Oil and gas leave a relief valve through a window in a vertical drum and must reach a round pipe end at its side. The duct between them is made in two halves that meet on its horizontal middle plane; this is one half, and 6,000 are needed a year. From the drum's axis, the drum is 143 mm in outside radius. Its window spans 70° to each side of the outlet and 60.5 mm above and below the middle plane. The pipe end starts at 237 mm, is 200.9 mm outside and 1.5 mm thick, and is centred on the same plane. The passage must stay well above the valve throat's 22,400 mm². The flow lasts moments, from a tank at up to 1.03 bar; the rest of its life is spent outdoors.

The duct changes from a wide, low window to a circle, which suits a pressing better than folded sheet. I use 1.5 mm stainless 304, the pipe end's thickness, so that the two butt together for TIG welding.

The whole duct is symmetrical about its middle plane, so both halves are the same piece and need one press tool. Each is widest at the joint and leaves the tool without undercut. It stops 0.1 mm short of the plane, which gives a 0.2 mm root gap for the weld.

At the drum the duct is 289.2 mm wide and 124 mm high, so its sides run just outside the drum and its edge is cut to the drum's 143 mm radius. From 157 to 234 mm it tapers to the circle. Its inside area is about 34,600 mm² at the drum and 30,800 mm² at the pipe, still above the throat.

The part in FreeCAD (millimetres):

```python
"""Duct half."""

import math

import FreeCAD as App
import Part
from FreeCAD import Vector

SHEET, DRUM_R = 1.5, 143
OUTLET_D = 200.9
DUCT_H, DUCT_CORNER, TAPER_FROM, TAPER_TO, CREASE = 124, 5, 157, 234, 3
ROOT_GAP = 0.2  # the duct is pressed in halves and their weld ground flush


def rounded_rectangle(x, width, height, radius):
    """A wire across the duct at x, centred on the x axis."""
    y, z = width / 2, height / 2
    a, b = y - radius, z - radius  # centres of the corners
    m = radius * math.sqrt(0.5)
    curves = [
        Part.LineSegment(Vector(x, y, -b), Vector(x, y, b)),
        Part.Arc(Vector(x, y, b), Vector(x, a + m, b + m), Vector(x, a, z)),
        Part.LineSegment(Vector(x, a, z), Vector(x, -a, z)),
        Part.Arc(Vector(x, -a, z), Vector(x, -a - m, b + m), Vector(x, -y, b)),
        Part.LineSegment(Vector(x, -y, b), Vector(x, -y, -b)),
        Part.Arc(Vector(x, -y, -b), Vector(x, -a - m, -b - m), Vector(x, -a, -z)),
        Part.LineSegment(Vector(x, -a, -z), Vector(x, a, -z)),
        Part.Arc(Vector(x, a, -z), Vector(x, a + m, -b - m), Vector(x, y, -b)),
    ]
    return Part.Wire([curve.toShape() for curve in curves])


def duct_form(inset):
    """The room within the duct's skin, or inset from it: a rectangle that laps over the drum and tapers to the round outlet."""
    box = Vector(2 * (DRUM_R + SHEET + 0.1), DUCT_H, DUCT_CORNER)
    round_end = Vector(OUTLET_D, OUTLET_D, OUTLET_D / 2 - 0.1)
    blend = CREASE / (TAPER_TO - TAPER_FROM)
    rows = [(0, 0, 1), (TAPER_FROM - CREASE, 0, 1), (TAPER_FROM, blend / 4, 1.04), (TAPER_FROM + CREASE, blend, 1.17),  # x, share of the taper, slant of the sheet
            (TAPER_TO - CREASE, 1 - blend, 1.17), (TAPER_TO, 1 - blend / 4, 1.04), (TAPER_TO + CREASE, 1, 1)]
    sections = []
    for x, share, slant in rows:
        size = box + (round_end - box) * share - Vector(2, 2, 1) * (inset * slant)
        sections.append(rounded_rectangle(x, size.x, size.y, size.z))
    lofts = [Part.makeLoft(sections[first:last + 1], True)
             for first, last in ((0, 1), (1, 3), (3, 4), (4, 6))]
    return lofts[0].multiFuse(lofts[1:])


duct = duct_form(0).cut(duct_form(SHEET))
duct = duct.common(Part.makeBox(300, 300, 150, Vector(-10, -150, ROOT_GAP / 2)))
drum = Part.makeCylinder(DRUM_R, 2 * DUCT_H, Vector(0, 0, -DUCT_H))
drum = drum.rotated(Vector(0, 0, 0), Vector(0, 0, 1), 180)  # keeps the seam clear of the duct
duct = duct.cut(drum)

result = duct
Part.show(result)
```
